The last gear of a toy's drive doubles as half of its slip clutch. It sits loose on a 6.8 mm acetal shaft, against a 13 mm flange. Across that flange's whole diameter runs a ridge, 0.6 mm high, 0.6 mm wide on top, with flanks at 40 degrees. A spring of 8.6 mm outside diameter presses the gear on it with about 5 N.

Torque goes from gear to shaft through the ridge alone. At about 50 mN m the gear must ride over it, and then catch again within a quarter turn.

The driver is an acetal pinion: 10 teeth, module 0.6, 20 degrees, profile shift +0.25, on 11.4 mm centres. The ratio is 2.8. Measured from the flange's face, the pinion's teeth reach from 0.2 mm beyond it to 3.6 mm behind it, where a larger wheel begins that overlaps this gear.

Greased, indoors, 100,000 a year.

A ratio of 2.8 on a 10-tooth pinion gives 28 teeth. A profile shift of -0.25 balances the pinion's and keeps the 11.4 mm centres.

Shaft and pinion are acetal, so the gear is PA6, an unlike pair that wears better. It is injection moulded, with teeth and clutch grooves in the same half of the mould.

The gear is 2.7 mm wide, which leaves 0.9 mm to the wheel behind it. At slip, the tooth load is 50 mN m / 8.4 mm = 6 N, about 12 MPa at the tooth's root.

Three grooves cross the face, 60 degrees apart, in the ridge's own section, so the ridge drops in again after a sixth of a turn. They end 6.7 mm from the centre, just beyond the flange's rim. The teeth's roots are at 7.5 mm, so a closed ring stays under them.

The bore is 6.9 mm, 0.1 mm over the shaft, so the gear can turn and lift when it slips.

The model, in CadQuery:

```python
"""Output gear. Runs free on the shaft, and drives it through the clutch's grooves

The shaft's axis is z. The flange's face is at z = 8.6, and the gear lies behind it, toward z = 0.
"""

import math
import cadquery as cq

FINE_DRAFT = 0.6  # degrees, on ribs, bores and fits
PLAY = 0.1  # a side, between mouldings
LAST_MODULE = 0.6
PRESSURE_ANGLE = 20
BACKLASH = 0.1
PINION_SHIFT = 0.25
OUTPUT_TEETH = 28
OUTPUT_Z = (5.9, 8.6)
BEARING_D = 7
SHAFT_D = BEARING_D - 2 * PLAY
FLANGE_D = 13
RIDGE_H, RIDGE_LAND, RIDGE_RAMP, CLUTCH_GROOVES = 0.6, 0.6, 40, 3


def teeth(count, shift, module):
    """An involute gear's outline, with a tooth on +x."""
    pitch, alpha = module * count / 2, math.radians(PRESSURE_ANGLE)
    base, tip, root = pitch * math.cos(alpha), pitch + module * (1 + shift), pitch - module * (1.25 - shift)
    middle = (base + tip) / 2

    def involute(r):
        a = math.acos(min(base / r, 1))
        return math.tan(a) - a

    def half(r):
        thickness = module * (math.pi / 2 + 2 * shift * math.tan(alpha)) - BACKLASH / 2
        return thickness / (2 * pitch) + involute(pitch) - involute(r)

    def at(r, turn):
        return (r * math.cos(turn), r * math.sin(turn))

    outline = cq.Workplane("XY").moveTo(*at(root, -half(base)))
    for k in range(count):
        turn = 2 * math.pi * k / count
        if k:
            outline = outline.lineTo(*at(root, turn - half(base)))
        outline = (
            outline.lineTo(*at(base, turn - half(base)))
            .threePointArc(at(middle, turn - half(middle)), at(tip, turn - half(tip)))
            .lineTo(*at(tip, turn + half(tip)))
            .threePointArc(at(middle, turn + half(middle)), at(base, turn + half(base)))
            .lineTo(*at(root, turn + half(base)))
        )
    return outline.close()


def lead_in(d, start, end, chamfer=0.3):
    """A bore along z, d across at its end, that widens by the draft to a chamfered mouth."""
    mouth = d / 2 + (end - start) * math.tan(math.radians(FINE_DRAFT))
    return (
        cq.Workplane("XZ")
        .polyline([(0, start), (mouth + chamfer, start), (mouth, start + chamfer), (d / 2, end), (0, end)])
        .close()
        .revolve(360, (0, 0, 0), (0, 1, 0))
    )


def clutch_ridge():
    """The ridge, and each groove that it drops into, as (y, z)."""
    face, foot = OUTPUT_Z[1], RIDGE_LAND / 2 + RIDGE_H / math.tan(math.radians(RIDGE_RAMP))
    return (
        cq.Workplane("YZ")
        .polyline([(-foot, face), (foot, face), (RIDGE_LAND / 2, face - RIDGE_H), (-RIDGE_LAND / 2, face - RIDGE_H)])
        .close()
    )


reach, (back, face) = FLANGE_D / 2 + 2 * PLAY, OUTPUT_Z
gear = teeth(OUTPUT_TEETH, -PINION_SHIFT, LAST_MODULE).extrude(face - back).translate((0, 0, back))
ridge = clutch_ridge().extrude(reach, both=True)
for groove in range(CLUTCH_GROOVES):
    gear = gear.cut(ridge.rotate((0, 0, 0), (0, 0, 1), 180 * groove / CLUTCH_GROOVES))
gear = gear.cut(lead_in(SHAFT_D + PLAY, back, face, 0.15))

result = gear
```
